This cross frame closes the rear of a drone's battery bay. Widths are from the centre plane, heights from the ground.

- Fuselage skin, bonded all round: inside 272 mm wide, from 107 to 395 high, slightly fuller than an ellipse. Above a height of about 330 it covers only the rear 2 mm of the frame's edge; the battery hatch closes over the front, which stays free of adhesive.
- Two battery connectors, 62 × 14 mm in section with a flange 3 mm larger all round, at ±35, height 334. Packs are plugged in from the front.
- Two 12 mm square rails at ±45, top face at 165. They carry 9.8 kg of packs at up to 2.5 g, shared with another frame.
- Two 10 mm longerons at ±100, height 240.
- Two 4 mm hatch bolts at ±71, height 370.
- A thin sensor lead passes at 18, height 134.
- 80 a year; keep it light.

Everything here meets the frame at right angles, so a flat plate does the job: 4 mm birch plywood, laser cut. Every hole comes out in one cut, and wood bonds well to the skin and the rails.

The packs put 9.8 × 9.81 × 2.5 = 240 N on two frames, so about 60 N on each rail hole. Rail and longeron holes have 0.1 mm of play a side for adhesive. The bolt holes are 4.4 mm, so the hatch closes without fuss.

The connectors leave a 7.8 mm post between their cut-outs. The large window stops 13 mm below them and the upper one starts 11 mm above, so there is wood behind their flanges when a plug is pushed home.

The main window, 160 × 132 mm, takes out a third of the plate's weight. Smaller ones sit above and below each longeron and leave about 9 mm round its hole. A low window, 60 × 24 mm, passes the sensor lead.

The model, in FreeCAD:

```python
"""Plug frame, laid flat: x runs to the right from the centre plane, y up from the ground, z aft from the front face.

In the fuselage's and the latch's data, x runs aft from the nose.
"""

import math
import FreeCAD as App
import Part
from FreeCAD import Vector

LEFT, RIGHT = -1, 1
SIDES = (LEFT, RIGHT)
GLUE = 0.15  # bond line
PLY, THIN_PLY = 4, 3  # birch aircraft plywood
LENGTH = 1880
NOSE_Z, NOSE_FLAT = 210, 0.5
HULL = [  # x, half width, bottom, top, fullness (2 is an ellipse)
    (-NOSE_FLAT, 0, NOSE_Z, NOSE_Z, 2), (4, 20, 190, 232, 2), (25, 49, 165, 267, 2.1), (100, 90, 131, 319, 2.15), (250, 121, 111, 368, 2.2),
    (450, 137, 106, 396, 2.3), (700, 141, 106, 402, 2.3), (950, 136, 117, 399, 2.3), (1150, 116, 152, 392, 2.25), (1350, 88, 203, 385, 2.2),
    (1600, 56, 262, 378, 2.1), (LENGTH, 35, 300, 370, 2)]
HULL_WALL = 1
HULL_IN = HULL_WALL + GLUE
BATTERY_LATCH = (438, 71, 451, 85)  # handle's place (x, y), x of the frame that the bolt enters, x of the hatch's front edge
LATCH_SINK = 10
LATCH_BOLT = 4
PLUG_FRAME = BATTERY_LATCH[2]
LONGERON_Y, LONGERON_Z, LONGERON = 100, 240, (10, 8, 760)  # outside, bore, length
RAIL_SIZE = 12
BATTERY_RAIL = (332, 45, 165)
TRAY_Z = BATTERY_RAIL[2] + THIN_PLY
SERIES_PLUG = (62, 14, 36)
SERIES_Y = 35
SERIES_Z = 334


def blend(rows, at):
    """The values between rows (key, value, ...), on smooth curves that never overshoot."""
    k = min(max(sum(row[0] <= at for row in rows) - 1, 0), len(rows) - 2)
    step = lambda i: rows[i + 1][0] - rows[i][0]
    rate = lambda i, j: (rows[i + 1][j] - rows[i][j]) / step(i)

    def slope(i, j):
        if i in (0, len(rows) - 1):
            return rate(min(i, len(rows) - 2), j)
        a, b, p, q = rate(i - 1, j), rate(i, j), step(i - 1), step(i)
        return 3 * (p + q) / ((2 * q + p) / a + (q + 2 * p) / b) if a * b > 0 else 0

    h = step(k)
    t = (at - rows[k][0]) / h
    return [(1 + 2 * t) * (1 - t) ** 2 * rows[k][j] + t * (1 - t) ** 2 * h * slope(k, j) + t * t * (3 - 2 * t) * rows[k + 1][j] + t * t * (t - 1) * h * slope(k + 1, j)
            for j in range(1, len(rows[0]))]


def shrunk(row_at, x, inset):
    """The row (half width, bottom, top, fullness) of a surface that lies inset inside a body."""
    if not inset:
        return row_at(x)
    near = [(row_at(x + inset * math.sin(a)), inset * math.cos(a)) for a in map(math.radians, range(-84, 85, 6))]
    least = min if inset > 0 else max
    return least(r[0] - d for r, d in near), -least(-r[1] - d for r, d in near), least(r[2] - d for r, d in near), row_at(x)[3]


def oval(half, bottom, top, fullness):
    middle = (bottom + top) / 2
    points = []
    for k in range(24):
        c, s = math.cos(math.radians(180 + 15 * k)), math.sin(math.radians(180 + 15 * k))
        reach = (abs(c) ** fullness + abs(s) ** fullness) ** (-1 / fullness)
        points.append(Vector(half * c * reach, middle + (top - middle) * s * reach, 0))
    curve = Part.BSplineCurve()
    curve.interpolate(Points=points, PeriodicFlag=True, Parameters=[float(k) for k in range(len(points) + 1)])
    return Part.Wire([curve.toShape()])


HULL_BY_ROOT = [(math.sqrt(x + NOSE_FLAT), *rest) for x, *rest in HULL]  # the nose is round where sizes follow the root of x


def hull_row(x, inset=0):
    return shrunk(lambda at: blend(HULL_BY_ROOT, math.sqrt(max(at + NOSE_FLAT, 0))), x, inset)


def hull_z(x, y=0, inset=0):
    half, bottom, top, n = hull_row(x, inset)
    return (top + bottom) / 2 + (top - bottom) / 2 * max(1 - abs(y / half) ** n, 0) ** (1 / n)


def frame_outline(x, thick=PLY, inset=HULL_IN):
    a, b = hull_row(x, inset), hull_row(x + thick, inset)
    return Part.Face(oval(min(a[0], b[0]), max(a[1], b[1]), min(a[2], b[2]), a[3]))


def round_hole(x, y, radius):
    return Part.makeCylinder(radius, PLY + 2, Vector(x, y, -1))


def square_hole(x, y, wide, high):
    return Part.makeBox(wide, high, PLY + 2, Vector(x - wide / 2, y - high / 2, -1))


def longeron_holes():
    return [round_hole(side * LONGERON_Y, LONGERON_Z, LONGERON[0] / 2 + 0.1) for side in SIDES]


def rail_holes(rail):
    return [square_hole(side * rail[1], rail[2] - RAIL_SIZE / 2, RAIL_SIZE + 0.2, RAIL_SIZE + 0.2) for side in SIDES]


def latch_holes(latch):
    x, y = latch[:2]
    z = round(hull_z(x, y)) - LATCH_SINK
    return [round_hole(side * y, z, LATCH_BOLT / 2 + 0.2) for side in SIDES]


def window(wide, bottom, top, middle=0, radius=12):
    box = square_hole(middle, (bottom + top) / 2, wide, top - bottom)
    return box.makeFillet(radius, [e for e in box.Edges if e.BoundBox.ZLength > PLY])


holes = [
    window(160, TRAY_Z + 14, SERIES_Z - 20),
    window(60, 122, 146, radius=10),
    window(90, SERIES_Z + 18, 378, radius=10),
]
for side in SIDES:
    holes.append(window(22, LONGERON_Z - 50, LONGERON_Z - 14, side * (LONGERON_Y + 2), 10))
    holes.append(window(22, LONGERON_Z + 14, LONGERON_Z + 64, side * (LONGERON_Y + 2), 10))
    holes.append(square_hole(side * SERIES_Y, SERIES_Z, SERIES_PLUG[0] + 0.2, SERIES_PLUG[1] + 0.2))
holes += longeron_holes()
holes += rail_holes(BATTERY_RAIL)
holes += latch_holes(BATTERY_LATCH)

frame = frame_outline(PLUG_FRAME).extrude(Vector(0, 0, PLY))
result = frame.cut(holes)
Part.show(result)
```
